Rear half of the left shoulder armour of a toy robot. It joins the arm to the shoulder axle.

- Datum: where the shoulder axis (sideways) crosses the arm's spread axis (fore and aft). The front half meets it on the upright plane through the shoulder axis.
- Axle: a 9 mm square key, corners on that plane, 16 to 21.5 mm inboard. A 12 mm washer closes its outer end.
- Upper arm: a flat end 13 mm thick, centred on the plane, with a 9 mm hole on the spread axis. It fills from 20° inboard to 42° outboard of straight down, and swings 35° further outward.
- A rubber ring, 10 mm inside and 2 mm thick, brakes the arm from behind.
- A 2.6 mm screw from behind enters the front half's 5.2 mm boss, which ends 10.5 mm ahead of the plane.
- Insert: a trim on the outboard face, glued to the front half only. Its two 2.5 mm pegs lie on the plane, 5.5 and 10.5 mm above the shoulder axis.
- Torso: its shoulder mount ends 22 mm inboard, and the armour turns beside it.
- Loads: 70 N pull down the arm; 2 N m about the shoulder.
- 60,000 a year.

The screw's own tube serves as the arm's pivot. It is 8.4 mm across at its tip, runs through the arm's 9 mm hole and slips 1.2 mm over the front half's boss, so both halves support it. Even if this half took the whole pull, 70 N × 21.5 mm on a 60 mm³ root gives 25 MPa. ABS stands that briefly; a lasting pull needs a test.

Two ribs lead the pull from the pivot to the axle's seat. The seat holds half the square key as a 90° vee, which draws straight out of a two-plate injection mould. Its outer edges carry the washer.

A raised ring stands 1.56 mm from the arm and squeezes the 2 mm rubber ring for friction. The arm's slot fans from 20° inboard to 77° outboard. Its ends lean 3° so that the mould's halves shut cleanly there. Walls are 2 mm, and two rim pins locate the front half.

The axle's seat is three ribs, 1.4 mm thick, that stand on the wall. A solid seat would be 5.3 mm thick with the wall behind it. It would sink, and cool about seven times as slowly as the walls: (5.3 / 2)² = 7. A pocket behind a 1.4 mm web would be only 5.3 − 1.4 − 2 = 1.9 mm wide at the key, and would run out to a knife edge of mould steel where the armour's outside curves in. The gaps between the ribs are open towards the arm instead, and follow the wall all the way down. The outer two ribs lie in line with those from the pivot and carry the washer; the middle one backs the root of the vee.

The wall is 2.4 mm thick at the key and holds the 2 N m even without the ribs. Half of each of the key's four flats presses, on average 3 mm from the flat's middle: 2,000 / (4 × 3) = 167 N on 4.5 × 2.4 = 10.8 mm² gives 15 MPa, and twice that at the corners. ABS yields at about 40 MPa.

A small spot about 4 mm thick stays under the key, where the flat against the torso runs into the wall. It cools about four times as slowly as the walls, and any sink there faces the torso. The front half's seat is as thick as a solid one here would be; its designer is asked for the same three ribs.

The model, in build123d:

```python
"""Left armour back."""

import math
from bisect import bisect
from functools import cache
from itertools import accumulate
from typing import NamedTuple
from build123d import *

class Skin(NamedTuple):
    """A sculpted body: rows (z, x0, x1, y0, y1, fullness), the axis along which its halves part, and points (z, place) of the parting."""

    rows: tuple
    pull: str = "Y"
    parting: tuple = ((0, 0), (1, 0))


def oblong(u0, u1, v0, v1, r=0):
    return ((u0, v0, r), (u1, v0, r), (u1, v1, r), (u0, v1, r))


def polar(r, angle):
    return r * math.cos(math.radians(angle)), r * math.sin(math.radians(angle))


FRONT = -1
BACK = 1
WALL, RIB, PLAY = 2, 1.4, 0.15
TAPER = 2 * math.tan(math.radians(0.6))  # growth of a boss's diameter along its length
BOSS_D = 5.2
CLEAR_D = 2.9
WELL_D = 8.4
WELL_BORE = 5.4
WELL_FLOOR = 1.8
PEG_HOLE = 2.6
RIM_BOSS_D, RIM_PIN_D, RIM_PIN_L, RIM_INSET = 4.4, 2, 2.6, 3.3  # pins and sockets that register the shell halves
NOTCH_LEAN = 3  # of the ends of a notch in a shell's rim, beside which the mould's halves shut
RIM_SLOT = 0.3  # how far a pin can shift each way in a slotted socket
SHOULDER_X = 77
SPREAD = 35
KEY_AF = 9
KEY_X = (55.5, 61)
PAD = Skin(((-3, -21, 22, -21, 21, 3.4), (5, -21, 22, -21, 21, 3.4), (14, -21, 17, -19, 19, 3.2), (21, -20, 6, -13, 13, 2.8), (22, -16, -6, -4, 4, 2.4)))
LOBE = ((0, 41), (13, 40.5), (19, 35), (19, 0))  # depth and diameter
PAD_DISC = ((10, 33.5), (20, 33), (23.5, 25), (23.5, 14.5), (24.5, 13), (24.5, 0))
PAD_BAND_Y = 11
INSERT_PEGS = (5.5, 10.5)
LUG_Y = 6.5
LUG_EDGES = (-20, 42)
ARM_RING = (10, 2)
ARMOUR_PIN_Z = 16
ARM_RING_GAP = 0.78 * ARM_RING[1]


def mix(a, b, t):
    return tuple(p + (q - p) * t for p, q in zip(a, b))


def spot(axis, u, v, w):
    """The point (u, v) of a sketch across the axis, w along it."""
    return Vector({"X": (w, u, v), "Y": (u, w, v), "Z": (u, v, w)}[axis])


def contour(outline, axis, w, inset):
    """A closed wire through corners (u, v) or (u, v, radius), moved inward by inset."""
    points = [Vector(*p[:2]) for p in outline]
    sense = math.copysign(1, sum(a.cross(b).Z for a, b in zip(points, points[1:] + points[:1])))
    corners = []
    for k, p in enumerate(points):
        come, go = (p - points[k - 1]).normalized(), (points[(k + 1) % len(points)] - p).normalized()
        inward = Vector(0, 0, sense).cross(come + go) / (1 + come.dot(go))
        bend, p = math.atan2(come.cross(go).Z * sense, come.dot(go)), p + inward * inset
        if len(outline[k]) < 3 or not outline[k][2]:
            corners.append([p])
            continue
        r = max(outline[k][2] - math.copysign(1, bend) * inset, 0.3)
        leg = r * math.tan(abs(bend) / 2)
        corners.append([p - come * leg, p + (go - come).normalized() * (r / math.cos(bend / 2) - r), p + go * leg])
    corners = [[spot(axis, p.X, p.Y, w) for p in c] for c in corners]
    edges = []
    for c, after in zip(corners, corners[1:] + corners[:1]):
        edges += [Edge.make_three_point_arc(*c)] * (len(c) > 1) if len(c) > 1 else []
        edges.append(Edge.make_line(c[-1], after[0]))
    return Wire(edges)


def planed(face):
    """A lofted flank between straight edges, as a true plane."""
    if any(edge.geom_type == GeomType.CIRCLE for edge in face.edges()):
        return face
    return Face(Wire([Edge.make_line(edge @ 0, edge @ 1) for edge in face.edges()]))


def slab(outline, axis, *levels):
    """The outline carried along the axis through levels (place, inset)."""
    loft = Solid.make_loft([contour(outline, axis, w, inset) for w, inset in levels], ruled=True)
    return Solid(Shell([planed(face) for face in loft.faces()]))


def prism(outline, axis, start, end, draft=1, inset=0, true_at=None):
    """The outline extruded from start to end, narrowing by the draft."""
    slope = math.tan(math.radians(draft)) * math.copysign(1, end - start)
    return slab(outline, axis, *((w, inset + slope * (w - (start if true_at is None else true_at))) for w in (start, end)))


def turned(axis, at, *stations):
    """A solid of revolution through stations (place, diameter)."""
    line = Axis(spot(axis, *at, 0), spot(axis, 0, 0, 1))
    stations = [(stations[0][0], 0)] * bool(stations[0][1]) + list(stations) + [(stations[-1][0], 0)] * bool(stations[-1][1])
    return Solid.revolve(Face(Wire.make_polygon([spot(axis, at[0] + 0.4 * d, at[1] + 0.3 * d, w) for w, d in stations])), 360, line)


def post(axis, at, tip, root, d):
    """A round boss or cored hole, d at its tip, with draft."""
    return turned(axis, at, (tip, d), (root, d + TAPER * abs(root - tip)))


def bore(axis, at, start, end, d):
    return turned(axis, at, (start, d), (end, d))


def spaced(points, count, span=5):
    run = [0, *accumulate(math.dist(a[:span], b[:span]) for a, b in zip(points, points[1:]))]
    spots = [(bisect(run, s := run[-1] * k / count) - 1, s) for k in range(1, count)]
    return [points[0], *(mix(points[i], points[i + 1], (s - run[i]) / (run[i + 1] - run[i])) for i, s in spots), points[-1]], run[-1]


@cache
def faired(rows, wall=0, ends=""):
    """The rows as smooth curves, a wall further in; ends names the open ones, b(ottom) and t(op)."""
    rows = [(*r[:5], *(r[5] if isinstance(r[5], tuple) else (r[5], r[5]))) for r in rows]
    for _ in range(4):
        rows = [rows[0], *(mix(a, b, t) for a, b in zip(rows, rows[1:]) for t in (0.25, 0.75)), rows[-1]]
    rows = spaced(rows, 600)[0]
    if not wall:
        return rows
    low, high, moved = rows[0][0], rows[-1][0], []
    first, last = low + wall * ("b" not in ends), high - wall * ("t" not in ends)
    inner, outer = (max, min) if wall > 0 else (min, max)
    for r in rows[::3]:
        z = first + (r[0] - low) * (last - first) / (high - low)
        near = [(q, math.copysign(math.sqrt(max(wall**2 - (q[0] - z) ** 2, 0)), wall)) for q in rows if abs(q[0] - z) <= abs(wall) + 1e-6]
        r = (z, *((inner if i % 2 else outer)(q[i] + (w if i % 2 else -w) for q, w in near) for i in range(1, 5)), *r[5:])
        if min(r[2] - r[1], r[4] - r[3]) > 3:
            moved.append(r)
    return [(low - 1, *moved[0][1:])] * ("b" in ends) + moved + [(high + 1, *moved[-1][1:])] * ("t" in ends)


def parted(skin, z):
    line = skin.parting
    k = min(max(bisect([p[0] for p in line], z), 1), len(line) - 1)
    return mix(line[k - 1], line[k], (z - line[k - 1][0]) / (line[k][0] - line[k - 1][0]))[1]


@cache
def half(skin, side, wall=0, ends=""):
    """One half of a skin, or of the room a wall inside it, lofted with draft; it reaches 1 past the parting."""
    rows = spaced(faired(skin.rows, wall, ends), max(40, 5 * len(skin.rows)))[0]
    a, b = (1, 3) if skin.pull == "Y" else (3, 1)
    sections = []
    for k, r in enumerate(rows):
        before, after = rows[max(k - 3, 0)], rows[min(k + 3, len(rows) - 1)]
        steep = min(math.hypot(1, max(abs(after[i] - before[i]) for i in (a, a + 1)) / (after[0] - before[0])), 3)
        mid = parted(skin, r[0]) - side
        centre, width, high = (r[a] + r[a + 1]) / 2, (r[a + 1] - r[a]) / 2, r[b + (side > 0)] - mid
        lean = min(math.tan(math.radians(1.5)) * steep * abs(high), 0.5 * width)
        tilt = math.tan(math.radians(1)) * abs(high) * (1 - 2 * (r[0] - rows[0][0]) / (rows[-1][0] - rows[0][0]))
        fine = []
        for i in range(241):
            power, cos = 2 / r[5 + (i < 120)], math.cos(i * math.pi / 240) * (i != 120)
            rise = math.sin(i * math.pi / 240) ** power if 0 < i < 240 else 0
            fine.append((centre + (width - lean * rise) * math.copysign(abs(cos) ** power, cos), r[0] + tilt * rise, mid + high * rise))
        sections.append([spot(skin.pull, *p) for p in spaced(fine, 36, 3)[0]])
    face = Face.make_surface_from_array_of_points(sections, 0.02, None, 3, 3)
    edges = face.edges().sort_by(lambda e: (e @ 0.5).Z)
    caps = [Face(Wire([e, Edge.make_line(e @ 1, e @ 0)])) for e in (edges[0], edges[-1])]
    rims = [e if (e @ 0).Z < (e @ 1).Z else e.reversed() for e in edges[1:3]]
    return Solid(Shell([face, Face.make_surface_from_curves(*rims), *caps]))


@cache
def beyond(skin, side, shift=0):
    """All that lies past the parting, seen from the half on that side."""
    heights = [skin.rows[0][0] - 150, *(z for z, _ in skin.parting[1:-1]), skin.rows[-1][0] + 150]
    line = [(parted(skin, z) + side * shift, z) for z in heights]
    return prism((*line, (-side * 250, heights[-1]), (-side * 250, heights[0])), "X" if skin.pull == "Y" else "Y", -200, 200, 0)


@cache
def outside(skin, side, wall=0):
    return half(skin, side, wall) - beyond(skin, side)


@cache
def within(skin, side, ends=""):
    """What lies behind the middle of the wall: bosses and ribs are trimmed to it."""
    return half(skin, side, 0.6 * WALL, ends) + beyond(skin, side, 0.4)


def well(axis, side, at, tip, socket=1.2, length=80):
    """The tube in which a screw is sunk; its socket slips over the other half's boss."""
    return post(axis, at, tip - side * socket, tip + side * length, WELL_D)


def well_hole(axis, side, at, tip, socket=1.2):
    floor, mouth = tip + side * WELL_FLOOR, BOSS_D + 2 * PLAY
    return turned(axis, at, (tip - side * (socket + 0.5), mouth + 0.1 + TAPER * socket), (tip, mouth), (tip, CLEAR_D), (floor, CLEAR_D), (floor, WELL_BORE), (floor + side * 80, WELL_BORE + TAPER * 80))


def rib(axis, outline, tip, root):
    """A rib that is true to its outline at its tip."""
    return prism(outline, axis, tip, root, -0.6)


def rim_spots(skin, *heights):
    """Two points at each height that lie just inside the skin's wall, on the parting."""
    a = 1 if skin.pull == "Y" else 3
    rows = [min(faired(skin.rows, RIM_INSET), key=lambda r: abs(r[0] - z)) for z in heights]
    return [(round(r[a + k], 1), z) for r, z in zip(rows, heights) for k in (0, 1)]


def trimmed(features, core):
    """Bosses and ribs, cut off in the middle of a shell's wall."""
    return (Part() + features) & core


def rim_pins(skin, side, core, spots, slotted=()):
    """Registers two half shells: the back or outer one has pins, the other their sockets, of which some may be slots along Z."""
    bosses, pins = [], []
    for at in (*spots, *slotted):
        rim, slot = parted(skin, at[1]), RIM_SLOT * (at in slotted)
        tip = rim + side * 0.6
        bosses.append(post(skin.pull, at, tip, tip + side * 30, RIM_BOSS_D + (-0.8 if side > 0 else 2 * slot)))
        if side > 0:
            end = rim - RIM_PIN_L - 0.6
            pins.append(turned(skin.pull, at, (tip + 0.6, RIM_PIN_D + 0.05), (end + 0.4, RIM_PIN_D - 0.04), (end, RIM_PIN_D - 0.6)))
        elif slot:
            (u, z), r = at, RIM_PIN_D / 2 + PLAY / 2
            pins.append(slab(oblong(u - r, u + r, z - r - slot, z + r + slot, 0.7), skin.pull, (rim, -0.25), (tip, -0.25), (tip - 0.3, 0), (tip - RIM_PIN_L - 0.4, 0.03)))
        else:
            pins.append(turned(skin.pull, at, (rim, RIM_PIN_D + 0.6), (tip, RIM_PIN_D + 0.6), (tip - 0.3, RIM_PIN_D + 0.12), (tip - RIM_PIN_L - 0.4, RIM_PIN_D + 0.06)))
    add(trimmed(bosses, core))
    add(pins, mode=Mode.ADD if side > 0 else Mode.SUBTRACT)


def cut(*tools):
    add(list(tools), mode=Mode.SUBTRACT)


def lobe(side, inset=0):
    """The round cheek under the armour's dome, or the room in it."""
    stations = [(side * (y - inset if y else -bool(inset)), d - 2 * inset) for y, d in LOBE[:-1]]
    return turned("Y", (0, 0), *stations) & prism(oblong(-30, 30, -30, 2), "Y", -side * 2, side * 30, 0)


def pad_disc(side, inset=0):
    stations = PAD_DISC[:3] if inset else PAD_DISC[:-1]
    return turned("Y", (0, 0), *((side * (y - inset), d - 2 * inset) for y, d in stations))


def pad_hub():
    """The armour's flat against the torso."""
    face = KEY_X[0] - SHOULDER_X + 0.1
    return turned("X", (0, 0), (face, 13.5), (face + 0.15, 19), (face + 3.5, 19))


@cache
def armour_core(side):
    inset = 0.6 * WALL
    return within(PAD, side).fuse(lobe(side, inset), pad_disc(side, inset))


def sector(first, last, r):
    """An outline that fans out from the origin; angles count from straight down, outward."""
    return ((0, 0), *(polar(r, a - 90) for a in (first, (first + last) / 2, last)))


def armour_openings(side):
    """The arm's slot, the seat of the axle's key and the holes for the insert's pegs."""
    return [prism(sector(LUG_EDGES[0], LUG_EDGES[1] + SPREAD, 36), "Y", side * (LUG_Y + 0.7), -side, -NOTCH_LEAN, -0.12),
            prism(tuple(polar((KEY_AF + 0.1) / math.sqrt(2), a) for a in range(0, 360, 90)), "X", -25, -15, 0), *(bore("X", (0, z), 10, 25, PEG_HOLE) for z in INSERT_PEGS)]


def armour_half(side):
    with BuildPart() as piece:
        add([outside(PAD, side), lobe(side), pad_disc(side), pad_hub() - beyond(PAD, side)])
        add(outside(PAD, side, -0.8) & prism(oblong(-18.5, 30, -2.4, 30), "Y", 0, side * PAD_BAND_Y))
        cut(half(PAD, side, WALL))
        cut(lobe(side, WALL), pad_disc(side, WALL))
        add([rib("Y", oblong(-20.5, KEY_X[1] - SHOULDER_X - 0.1, z - RIB / 2, z + RIB / 2), 0, side * 22) & armour_core(side) for z in (-3.8, 0, 3.8)])  # the axle's key and washer bear on them
        add([rib("Y", oblong(-19, -5.1, z - RIB / 2, z + RIB / 2), side * (LUG_Y + 2), side * 24) & armour_core(side) for z in (-3.8, 3.8)])  # carry the arm's pull from the pivot to the key
        add(rib("Y", ((-19, -6.7), (-15.6, -6.7), (-12.6, -12.4), (-15, -12.4)), 0, side * 22) & armour_core(side))  # thickens the wall under the key
        cut(*armour_openings(side))
        face = LUG_Y + (ARM_RING_GAP if side == BACK else 0.05)
        add((turned("Y", (0, 0), (side * face, 14.2), (side * 25, 15)) - post("Y", (0, 0), side * 26, side * (face - 1), 10.6)) & armour_core(side))  # thrust ring for the arm's lug
        rim_pins(PAD, side, armour_core(side), rim_spots(PAD, ARMOUR_PIN_Z))
    return piece.part


@cache
def make_left_armour_back():
    tip = FRONT * (LUG_Y + 4)
    with BuildPart() as piece:
        add(armour_half(BACK))
        add(well("Y", BACK, (0, 0), tip) & armour_core(BACK))  # the upper arm swings on it
        cut(well_hole("Y", BACK, (0, 0), tip))
    return piece.part


result = make_left_armour_back()
```
